- What it does: one of two ribs that carry a socket plate out from the side rail of a vehicle's chassis.
- Datum: the rail's inner face, at mid-height. The rail is a tube 50 mm high with 8 mm outside corners.
- Socket plate: 12 mm thick, reaching 148 mm out from the rail, its underside at mid-height. It is 150 mm wide, with a rib along each side edge.
- Load: 6.25 kN upward at the plate's middle, 74 mm from the rail, shared by the two ribs. It comes when a lift jack stalls.
- Above: a cover, 25 mm over the datum.
- Yearly need: 320.

A plate fixed to the tube only along one line would bend the thin tube wall. The rib spreads the moment over the rail's whole flat, which is 50 - 2 x 8 = 34 mm high. That gives its depth at the root, and its top edge stays 8 mm under the cover.

Each rib carries 3.1 kN at 74 mm, or 231 N m. A section of 10 x 34 mm has 1,927 mm³, so the stress at the rail is 120 MPa, about half the yield of S235.

The rib runs the plate's full 148 mm, so that it can be welded along the edge. The moment fades outward, so from 30 mm on the underside rises and leaves 20 mm at the tip. It is a flat laser-cut piece, the same for both sides of the socket.

The part in CadQuery (millimetres):

```python
"""Socket rib."""

import cadquery as cq

BODY_X = 500
PLATE = 6
BEND = 8
FRAME_X = BODY_X - PLATE
RAIL = 50
SHELF = 10
STEM = (370, 600)
SOCKET_REACH = FRAME_X - RAIL - STEM[0]


def make_socket_rib():
    """Spans the flat of the side rail, whose wall alone wouldn't bear a stalled jack."""
    flat, length = RAIL / 2 - BEND, 2 * SOCKET_REACH
    return (
        cq.Workplane("XZ")
        .polyline([(0, flat), (-length, flat), (-length, -3), (-30, -flat), (0, -flat)])
        .close()
        .extrude(SHELF / 2, both=True)
    )


result = make_socket_rib()
```
